This link of a 200 kg robot turns on axis 5 and carries the drive of axis 6; the two axes cross at the datum. It bolts to a reducer output, 166 mm across, 84 mm below axis 6, with nine M12 and a 10 mm dowel on a 132 mm circle. That reducer's fixed case stands round the output: it is 190 mm across up to 93 mm below axis 6, and its 244 mm flange carries screw heads that reach up to 105 mm below. Ahead along axis 6 sit a motor (face at 118 mm, 80 mm pilot, four M6 on 100 mm, 200 mm long) and a greased reducer (seat at 204 mm, 160 mm spigot, 190 mm flange, twelve M8 on 175 mm). The motor, with 70 mm of gear ahead of its face, must come out while the reducer stays. The forearm lies 119 mm below axis 6 and 143 mm behind axis 5, through a swing of ±95°. A hose bracket needs two M6, 48 mm apart, 120 mm ahead and 137 mm above. Axis 5 puts in 2,700 N m at peak. Weight counts, 2.1 m from the shoulder; 300 a year, indoors.

Weight at the end of a long arm decides the material: A356, sand-cast with cores and heat-treated to T6. The volume suits sand moulds, and the seats are milled.

The body is a nose, 214 mm across at its face, that grows out of a round skirt. The skirt's radius of 136 mm clears the forearm's 143, and its edge stays 3 mm off the forearm's face. The back and top are cut away, so the motor can draw back until its gear is free and then lift out. A 20 mm wall between motor and reducer carries the motor's pilot, with an O-ring recess to keep the grease in. The round part of the motor's room ends flat at 115 mm ahead of axis 5, like the rest of the room, so that the seat mills clean at 118. Left fully round, it would cut 1.6 mm into the motor's seat at the recess's lowest point and take away the recess's outer wall over about 35 mm, so grease could push the ring out.

At axis 5 the floor is 18 mm thick under the screws. Nine M12 at 55 kN hold 9 × 55 × 0.15 × 66 = 4,900 N m by friction. A bare head would press on the aluminium with about 490 MPa, so the 25 mm spot faces take 24 mm hardened washers, which bring it to 180.

CAD program (CadQuery, mm):

```python
"""Wrist body."""

import math
import cadquery as cq

LEAD_IN = 1  # chamfer at the mouth of a seat
GLAND_WIDE = 3.5
GLAND_DEEP = 1.6
PITCH = {3: 0.5, 6: 1, 8: 1.25}
CLEAR = {12: 13.5}
SPOT_D = 25
SMALL_DOWEL = (10, 20)
PORT_SPOT, PORT_SUNK = 20, 2  # the spot face under a DIN 908 plug


def polar(r, angle):
    return r * math.cos(math.radians(angle)), r * math.sin(math.radians(angle))


def clusters(r, middles, offsets):
    return [polar(r, middle + offset) for middle in middles for offset in offsets]


def outline(plane, points):
    """A closed polygon of (x, y) or (x, y, corner radius); the first corner is sharp."""
    drawn = cq.Workplane(plane).moveTo(*points[0])
    for k, (x, y, *radius) in enumerate(points[1:], 1):
        if not radius:
            drawn = drawn.lineTo(x, y)
            continue
        at = cq.Vector(x, y)
        u, v = ((cq.Vector(*points[n % len(points)][:2]) - at).normalized() for n in (k - 1, k + 1))
        half = u.getAngle(v) / 2
        leg, rise = radius[0] / math.tan(half), radius[0] / math.sin(half) - radius[0]
        a, middle, b = at + u * leg, at + (u + v).normalized() * rise, at + v * leg
        drawn = drawn.lineTo(a.x, a.y).threePointArc((middle.x, middle.y), (b.x, b.y))
    return drawn.close()


def spin(profile, frame):
    """Revolves (radius, z, corner radius) about the frame's Z."""
    meridian = cq.Plane(frame.origin, frame.xDir, -frame.yDir)
    return outline(meridian, profile).revolve(360, (0, 0), (0, 1))


def beyond(side, offset):
    """All that lies ahead of a plane."""
    return cq.Workplane(side).workplane(offset=offset).box(600, 600, 300, centered=(True, True, False))


def seat(d, depth, face):
    """A bored seat with its lead-in, sunk into a face."""
    return spin([(0, 0), (d / 2 + LEAD_IN, 0), (d / 2, -LEAD_IN), (d / 2, -depth), (0, -depth)], face)


def tapped(body, face, points, m, depth):
    pitch = PITCH[m]
    return body.copyWorkplane(face).pushPoints(points).cboreHole(m - pitch, m, depth, depth + 3 * pitch)


def ahead(z):
    """The face at z along axis 6, which runs ahead to -X."""
    return cq.Plane((-z, 0, 0), (0, 0, 1), (-1, 0, 0))


def behind(z):
    """The face at z along axis 6, looking back along +X."""
    return cq.Plane((-z, 0, 0), (0, 0, 1), (1, 0, 0))


UPRIGHT = cq.Plane((0, 0, 0), (1, 0, 0), (0, 0, 1))
UPRIGHT_TURNED = cq.Plane((0, 0, 0), (-1, 0, 0), (0, 0, 1))
AHEAD_TURNED = cq.Plane((0, 0, 0), (0, 0, -1), (-1, 0, 0))

MOTOR_PILOT, MOTOR_BOLT_CIRCLE = 80, 100
BEND_CARRIER, BEND_REDUCER_OUTPUT = 166, 51
TOOL_REDUCER_D, TOOL_BOLT_CIRCLE, TOOL_SCREWS = 190, 175, 12
TOOL_SPIGOT, TOOL_SPIGOT_LENGTH = 160, 14
CLUSTERS = (30, 150, 270)  # between the three crankshafts
BEND_SCREWS, BEND_DOWEL = clusters(66, CLUSTERS, (-24, 0, 24)), polar(66, CLUSTERS[0] + 43)

MARK_SCREWS = [(0, -9), (0, 9)]
BEND_SEAT = -135
PAD_SCREWS = [(0, -24), (0, 24)]
WRIST_SKIRT, WRIST_R, NOSE_ROOT_R, NOSE_R, NOSE_FACE, WRIST_FLOOR = -116, 136, 131, 107, 220, -66
TOOL_MOTOR_FACE, TOOL_WALL, TOOL_SEAT = 118, 138, 204  # along axis 6, ahead of axis 5
BEND_OUTPUT = BEND_SEAT + BEND_REDUCER_OUTPUT
WRIST_MOUTH = [(-98, 160), (-92, 100, 40), (78, -63, 130), (160, -63), (160, 160)]
WRIST_PAD = cq.Workplane("XY", origin=(-120, 0, 137))
WRIST_PORTS = [
    ("XZ", (0, -134, -93), 37),  # to inspect axis 5's seal
    ("XZ", (-176, -NOSE_R, 0), 40),  # grease in and out of axis 6
    ("ZX", (-176, NOSE_R, 0), 40),
]
WRIST_MARK = cq.Workplane("XZ", origin=(-208, -(NOSE_R - 2), 0))

# the casting
nose = spin(
    [(0, -40), (NOSE_ROOT_R - 7, -40), (NOSE_ROOT_R, 5, 150), (NOSE_ROOT_R, 142, 14), (NOSE_R, 158, 12), (NOSE_R, NOSE_FACE), (0, NOSE_FACE)],
    AHEAD_TURNED,
).intersect(beyond("XY", WRIST_SKIRT + 2))
skirt = spin([(0, WRIST_SKIRT), (WRIST_R, WRIST_SKIRT, 2), (WRIST_R - 10, 15), (0, 15)], UPRIGHT_TURNED)
pad = WRIST_PAD.workplane(offset=-20).center(-1, 0).rect(42, 88).extrude(20).edges("|Z").fillet(6)
mouth = outline("XZ", WRIST_MOUTH).extrude(160, both=True)

# the motor's room
room = (
    spin([(0, -80), (122, -80), (116, 10), (0, 10)], UPRIGHT_TURNED)
    # the round stops inside the room's flat end, and spares the O-ring's recess
    .intersect(beyond("YZ", 4 - TOOL_MOTOR_FACE))
    .union(spin([(0, -8), (114, -8), (114, TOOL_MOTOR_FACE - 3, 12), (0, TOOL_MOTOR_FACE - 3)], AHEAD_TURNED))
    .intersect(beyond("XY", WRIST_FLOOR + 2))
)

# rooms of the two reducers
bend_room = spin(
    [(0, -130), (128, -130), (126, -103, 3), (100, -103, 2), (98, BEND_OUTPUT - 7), (79, BEND_OUTPUT - 7), (78, BEND_OUTPUT - 3), (0, BEND_OUTPUT - 3)],
    UPRIGHT,
)
tool_room = spin(
    [(0, 100), (36, 100), (36, TOOL_WALL), (76, TOOL_WALL, 8), (76, TOOL_SEAT + 3), (92, TOOL_SEAT + 3), (92, 240), (0, 240)],
    ahead(0),
)
wrist = nose.union(skirt).union(pad).cut(mouth).cut(room).cut(bend_room).cut(tool_room)

# machined seats and faces
wrist = (
    wrist.cut(seat(BEND_CARRIER, 7, cq.Plane((0, 0, BEND_OUTPUT - 7), (1, 0, 0), (0, 0, -1))))
    .cut(seat(TOOL_REDUCER_D + 2, NOSE_FACE - TOOL_SEAT, ahead(NOSE_FACE)))
    .cut(seat(TOOL_SPIGOT, TOOL_SPIGOT_LENGTH + 2, ahead(TOOL_SEAT)))
    .cut(cq.Workplane(ahead(TOOL_MOTOR_FACE - 5)).rect(92, 92).extrude(5).edges("|X").fillet(10))
    .cut(seat(MOTOR_PILOT, 12, ahead(TOOL_WALL)))
    .cut(cq.Workplane(behind(TOOL_MOTOR_FACE)).circle(MOTOR_PILOT / 2 + GLAND_WIDE).extrude(-GLAND_DEEP))
    .cut(seat(MOTOR_PILOT, 12 - GLAND_DEEP, behind(TOOL_MOTOR_FACE + GLAND_DEEP)))
    .cut(WRIST_MARK.center(-4, 0).rect(32, 60).extrude(5))
)

# carrier screws with their heads' spot faces, and the dowel
wrist = (
    wrist.copyWorkplane(cq.Workplane("XY", origin=(0, 0, WRIST_FLOOR + 2)))
    .pushPoints(BEND_SCREWS)
    .cboreHole(CLEAR[12], SPOT_D, 2, 22)
)
wrist = wrist.cut(
    cq.Workplane("XY", origin=(0, 0, BEND_OUTPUT))
    .pushPoints([BEND_DOWEL])
    .circle(SMALL_DOWEL[0] / 2)
    .extrude(SMALL_DOWEL[1] / 2 + 2)
)

# case screws, motor screws, bracket
case_screws = [polar(TOOL_BOLT_CIRCLE / 2, (k + 0.5) * 360 / TOOL_SCREWS) for k in range(TOOL_SCREWS)]
motor_screws = [polar(MOTOR_BOLT_CIRCLE / 2, 45 + 90 * k) for k in range(4)]
wrist = tapped(wrist, cq.Workplane(ahead(TOOL_SEAT)), case_screws, 8, 19)
wrist = tapped(wrist, cq.Workplane(behind(TOOL_MOTOR_FACE)), motor_screws, 6, 12)
wrist = tapped(wrist, WRIST_PAD, PAD_SCREWS, 6, 12)

# spot faces, and the M10 x 1 ports in them; depth counts from the cast skin
for side, origin, depth in WRIST_PORTS:
    skin = cq.Workplane(side, origin=origin)
    wrist = wrist.copyWorkplane(skin.workplane(offset=PORT_SUNK)).hole(PORT_SPOT, 2 * PORT_SUNK)
    wrist = wrist.copyWorkplane(skin.workplane(offset=-PORT_SUNK)).cboreHole(9, 10, 14, depth - PORT_SUNK)

# zero mark, and the zero dot drilled in the rim
wrist = tapped(wrist, WRIST_MARK, MARK_SCREWS, 3, 5)
wrist = wrist.copyWorkplane(cq.Workplane("ZX", origin=(0, WRIST_R + 1, WRIST_SKIRT + 7))).hole(3, 4)

result = wrist
```
